Holds the grease that pushes a track's idler forward. Datum: the foot's face and the cylinder's axis.
- Pressure: up to 320 bar, 100 kN of thrust into the bulkhead behind the foot.
- Bulkhead: 25 mm thick, with an opening 48.6 mm wide and 26.6 mm high, round at the ends. An M12 bolt comes through it from inboard, 12.5 mm behind the foot's face, and must hold the cylinder in.
- Plunger: head 74.8 mm in diameter and 14 mm long, 85 mm of travel, stopped by the cylinder's floor and by the gland.
- Gland: M80 × 2, with an O-ring land for an 81 mm bore at the mouth; 24 mm of it goes in.
- Grease valve: M14 × 1.5 with a 22 mm collar. It must face a window in the outboard wall, 62 mm wide, centred 29 mm ahead of the foot's face.
- Wet and dirty outside. 240 a year.

Seal seat, thread and bore must share one axis, so this is a lathe part, bored from C45 bar. The bore is 75 mm and 99 mm deep to the gland: 14 for the head plus 85 of travel. The whole barrel is 155 mm long.

With an outside of 95 mm, the thinnest wall round the bore is 7 mm, at the 81 mm thread relief. There 32 MPa × 81 / (2 × 7) gives 185 MPa, which normalised C45 bears.

The tenon at the foot is turned to 48 mm and milled to 26 mm across its flats. It fits the bulkhead two ways round, but the M12 thread is in one side only, so the bolt goes in only when the valve faces outboard. The tenon only locates; the thrust goes through the wide face round it.

The valve sits 20 mm from the foot, inside the window and behind the floor of the bore, where a 16 mm passage leads the grease forward. Its seat is a milled flat, 24 mm across.

The part in CadQuery (millimetres):

```python
"""Grease cylinder."""

import math
import cadquery as cq

TENSION_BACK = 65
TAKE_UP = 20
BULKHEAD_T = 25
CYLINDER_D, BORE_D, CYLINDER_FLOOR = 95, 75, 32
TENON_D = 48
TENON_FLATS = 26
TENON_L = 24
TENON_THREAD = 20
TENON_DRILL = 26
VALVE_AT, VALVE_SEAT, PASSAGE_D, PASSAGE_END = 20, 44, 16, 12  # from the cylinder's foot, and from its axis
VALVE_SEAT_D, VALVE_THREAD = 24, 16
GLAND_THREAD = (80, 2)
GLAND_NECK = 24
MOUTH_D = 81
MOUTH_L = 10
RELIEF_W = 5
HEAD_L = 14
GLAND_AT = CYLINDER_FLOOR + TENSION_BACK + TAKE_UP + HEAD_L
CYLINDER_L = GLAND_AT + GLAND_NECK


def flats(across, z0, z1):
    """What is milled away to leave two flats that face along y."""
    return (
        cq.Workplane("XY", origin=(0, 0, z0))
        .pushPoints([(0, way * (across / 2 + 15)) for way in (-1, 1)])
        .box(120, 30, z1 - z0, centered=(True, True, False))
    )


def cylinder_outside():
    r, tenon = CYLINDER_D / 2, TENON_D / 2
    return [(tenon - 3, -TENON_L), (tenon, 4 - TENON_L), (tenon, 0), (r - 1, 0), (r, 1), (r, CYLINDER_L - 1), (r - 1, CYLINDER_L)]


def cylinder_inside(thread):
    """From the mouth: the seat of the O-ring, the gland's thread at this radius, and the bore."""
    mouth, seat, end = MOUTH_D / 2, CYLINDER_L - MOUTH_L, GLAND_AT - 1 - RELIEF_W
    return [(mouth + 0.7, CYLINDER_L), (mouth, CYLINDER_L - 2), (mouth, seat), (thread, seat - mouth + thread), (thread, end), (BORE_D / 2 + 0.5, end), (BORE_D / 2, end - 0.5), (BORE_D / 2, CYLINDER_FLOOR)]


passage = [(PASSAGE_D / 2, CYLINDER_FLOOR), (PASSAGE_D / 2, PASSAGE_END), (0, PASSAGE_END - PASSAGE_D / 2 * math.tan(math.radians(20)))]
cylinder = (
    cq.Workplane("XZ")
    .polyline([(0, -TENON_L), *cylinder_outside(), *cylinder_inside(GLAND_THREAD[0] / 2), *passage])
    .close()
    .revolve(360, (0, 0, 0), (0, 1, 0))
)
relief = cq.Workplane("XY", origin=(0, 0, GLAND_AT - 1 - RELIEF_W)).circle(MOUTH_D / 2).extrude(RELIEF_W)
cylinder = cylinder.cut(relief)  # the thread's relief
cylinder = cylinder.cut(flats(TENON_FLATS, -TENON_L, 0))

tenon_end = cq.Workplane(cq.Plane(origin=(-TENON_D / 2, 0, -BULKHEAD_T / 2), xDir=(0, 1, 0), normal=(-1, 0, 0)))
cylinder = (
    cylinder.copyWorkplane(tenon_end)
    .pushPoints([(0, 0)])
    .hole(12, TENON_THREAD)  # M12
    .pushPoints([(0, 0)])
    .hole(10.2, TENON_DRILL)
)

cylinder = (
    cylinder.copyWorkplane(cq.Workplane("YZ", origin=(VALVE_SEAT, 0, VALVE_AT)))
    .pushPoints([(0, 0)])
    .circle(VALVE_SEAT_D / 2)
    .cutBlind(CYLINDER_D)  # seat of the valve's seal
    .pushPoints([(0, 0)])
    .hole(14, VALVE_THREAD)  # M14 x 1.5
    .pushPoints([(0, 0)])
    .hole(12.5, VALVE_SEAT)
)

result = cylinder
```
